Anyone must be able to stop this robotic mower by hitting its top. Datum: centre of the opening in the deck; heights from the waterproof floor beneath it; y across the mower, mm.
- Deck opening: 45.4 x 67.4 (long side along y), corner radius about 10, narrowing upward by 0.6° a side. The deck's underside there is at 7.5, its top at 18.4, rising 5.8° to the rear.
- Stroke: 5, ending on the floor, which has a gutter from 17 to 27 behind the centre.
- Two springs, outside 6, round fixed pins at y = ±22. They are 15 long at rest. The pins are 18 high and 3.6 thick near the top.
- Two magnets 6 x 3 at y = ±10, undersides at 5.5. Each works its own sensor after 1.6 down; either one stops the machine.
- Must work when hit at any edge; 200 N fist.
- Rain, sun, gloves. 60,000 a year.

A hand may land anywhere, so the button floats on its springs and may rock. A guided plunger could jam. Hit at its front long side, it lowers both magnets by 2.5 mm. Hit at the rear one, where the opening is 13 mm deep, it tips by 4.8° before it meets the opening's walls, and has then lowered both by 2.1 mm. Hit at one end, it tips on the far edge of its 72 mm flange and lowers them by 3.2 and 1.8 mm. All of these pass 1.6 mm.

The cap is a hollow ASA moulding with 2.5 mm walls. It stands 9 mm above the deck, follows its slope and is bevelled all round. The play to the opening is 0.6 mm on each side. A flange, 3 mm wide, keeps it under the deck. At full stroke its front and both ends land on the floor, and spread a 200 N blow over about 700 mm².

Two tubes rest on the springs, and the fixed pins enter them by 3 mm, so the springs can't slip off. Two stems hold the magnets at their height. All of these hang from the roof in the direction of pull, so the mould needs no slides.

The part in build123d (millimetres):

```python
"""Stop button. Floats on two springs in the deck's opening. Pressed at an edge it rocks on the flange opposite, and still moves each magnet by 1.8 or more.

+x points to the rear, z up; the opening's centre lies at x = STOP_X, y = PANEL_Y, and the floor beneath it at z = STOP_FLOOR_Z."""

import math
from itertools import accumulate
from build123d import *

WALL = 3
CROWN_R, CROWN_X, CROWN_Z = 4400, 240, 311  # deck and handle lie on one sphere, whose top is at CROWN_X, CROWN_Z
PANEL_Y = -15  # stop button, keys and display lie on this line
STOP_X, STOP_L, STOP_W, STOP_UP = -205, 44, 66, 9
MAGNET_SEAT = 6.2
STOP_FLOOR_Z = 270
STOP_TRAVEL = 5
STOP_T = 2.5
STOP_PIN_Y = 22
STOP_TUBE_Z = 285
STOP_FOOT_Z = STOP_FLOOR_Z + STOP_TRAVEL
STOP_MAGNET_Y, STOP_MAGNET_Z = 10, 275.5  # north pole down: 12 mT at rest, and the 19 that trips a channel after 1.6 of the 5


def tan(angle):
    return math.tan(math.radians(angle))


def rect(x, y, length, width, r=0):
    return [(x + i * length / 2, y + j * width / 2, r) for i, j in ((-1, -1), (1, -1), (1, 1), (-1, 1))]


def block(x0, x1, y0, y1, z0, z1):
    return Solid.make_box(abs(x1 - x0), abs(y1 - y0), abs(z1 - z0), Plane((min(x0, x1), min(y0, y1), min(z0, z1))))


def outline(corners, inset=0, z=0):
    """A polygon (x, y, radius) with round corners, moved inward by inset."""
    points = [Vector(x, y, z) for x, y, _ in corners]
    turn = math.copysign(1, sum(a.cross(b).Z for a, b in zip(points, points[1:] + points[:1])))
    ends = []
    for k, (point, (*_, r)) in enumerate(zip(points, corners)):
        come, go = (point - points[k - 1]).normalized(), (points[(k + 1) % len(points)] - point).normalized()
        normals = [Vector(-way.Y, way.X) * turn for way in (come, go)]
        point = point + (normals[0] + normals[1]) * (inset / (1 + normals[0].dot(normals[1])))
        r = r and max(r - inset * math.copysign(1, come.cross(go).Z * turn), 0.3)
        half = math.acos(come.dot(go)) / 2
        ends.append((point - come * r * math.tan(half), point + (go - come).normalized() * r * (1 / math.cos(half) - 1), point + go * r * math.tan(half), r))
    edges = []
    for (a, middle, b, r), (following, *_) in zip(ends, ends[1:] + ends[:1]):
        edges += ([Edge.make_three_point_arc(a, middle, b)] if r else []) + [Edge.make_line(b, following)]
    return Wire(edges)


def ring(half, steps=None):
    """A smooth closed curve through its half at +y."""
    steps = steps or [0, *accumulate((b - a).length for a, b in zip(half, half[1:]))]
    return Wire([Edge.make_spline([Vector(p.X, side * p.Y, p.Z) for p in half], [(0, side, 0), (0, -side, 0)], parameters=steps, scale=False) for side in (1, -1)])


def headings(half):
    """The way that such a curve runs at each of its stations."""
    inner = [((b - a).normalized() * (c - b).length + (c - b).normalized() * (b - a).length).normalized() for a, b, c in zip(half, half[1:], half[2:])]
    return [Vector(0, 1, 0), *inner, Vector(0, -1, 0)]


def curve(stations, inset=0, z=0):
    """A level smooth outline through stations (x, y), moved inward by inset."""
    half = [Vector(x, y, z) for x, y in stations]
    steps = [0, *accumulate((b - a).length for a, b in zip(half, half[1:]))]
    return ring([p + Vector(way.Y, -way.X) * inset for p, way in zip(half, headings(half))], steps)


def tiers(shape, *levels, at=Plane.XY):
    """A solid through levels (inset, z) of one polygon or smooth outline."""
    draw = outline if len(shape[0]) == 3 else curve
    return Solid.make_loft([at * draw(shape, inset, z) for inset, z in levels], ruled=True)


def prism(shape, z0, z1, inset=0, draft=1, at=Plane.XY):
    """The outline at z0, drawn to z1 and narrowing on its way by the draft."""
    return tiers(shape, (inset, z0), (inset + abs(z1 - z0) * tan(draft), z1), at=at)


def peg(d, z0, z1, draft=1):
    """A round pin or hole, d across at z0 and narrowing toward z1."""
    base = Plane((0, 0, z0), x_dir=(1, 0, 0), z_dir=(0, 0, z1 - z0))
    return Solid.make_cone(d / 2, d / 2 - abs(z1 - z0) * tan(draft), abs(z1 - z0), base) if draft else Solid.make_cylinder(d / 2, abs(z1 - z0), base)


def turned(*profile):
    """A profile (r, z) revolved about z."""
    return Solid.revolve(Face(Wire.make_polygon([(r, 0, z) for r, z in profile])), 360, Axis.Z)


def crown_z(x, y, drop=0):
    return CROWN_Z - CROWN_R + math.sqrt((CROWN_R - drop) ** 2 - (x - CROWN_X) ** 2 - y ** 2)


def tube(d, wall, z0, z1, draft=0.5):
    """A round wall, d across its outside at z0, that thins toward z1."""
    lean = abs(z1 - z0) * tan(draft)
    return turned((d / 2, z0), (d / 2 - lean, z1), (d / 2 - wall + lean, z1), (d / 2 - wall, z0))


def panel_pair(y, x=STOP_X):
    """Two spots, y to either side of the panel's line."""
    return [(x, PANEL_Y - y), (x, PANEL_Y + y)]


def stop_outline(inset):
    return prism(rect(STOP_X, PANEL_Y, STOP_L, STOP_W, 9), STOP_FOOT_Z - 5, 310, inset - 0.2, 0.6)


def stop_cap(wall):
    """The button's outside, whose top follows the deck and is bevelled all round."""
    top = Location((STOP_X, PANEL_Y, crown_z(STOP_X, PANEL_Y) + STOP_UP), (0, -math.degrees((CROWN_X - STOP_X) / CROWN_R), 0))
    bevel = top * tiers(rect(0, 0, STOP_L, STOP_W, 9), (wall - 8, -40), (wall - 8, -10.5 - wall * 0.4), (2.5 + wall * 0.4, -wall))
    return stop_outline(wall) & bevel


with BuildPart() as button:
    add(stop_cap(0) - block(-300, -100, -100, 100, 200, STOP_FOOT_Z))
    add(prism(rect(STOP_X, PANEL_Y, STOP_L, STOP_W, 9), STOP_FOOT_Z, STOP_FOOT_Z + STOP_T, -WALL))  # flange
    add(stop_cap(STOP_T), mode=Mode.SUBTRACT)
    roof = crown_z(STOP_X, PANEL_Y) + STOP_UP - STOP_T / 2
    with Locations(*panel_pair(STOP_PIN_Y)):  # seats for the springs
        add(tube(7.8, 1.75, roof, STOP_TUBE_Z, 0.55))
    with Locations(*panel_pair(STOP_MAGNET_Y)):  # a stem for each channel's magnet
        add(tube(9.4, 2.3, roof, STOP_MAGNET_Z))
        add(peg(MAGNET_SEAT, STOP_MAGNET_Z, STOP_MAGNET_Z + 3, 0), mode=Mode.SUBTRACT)

result = button.part
```
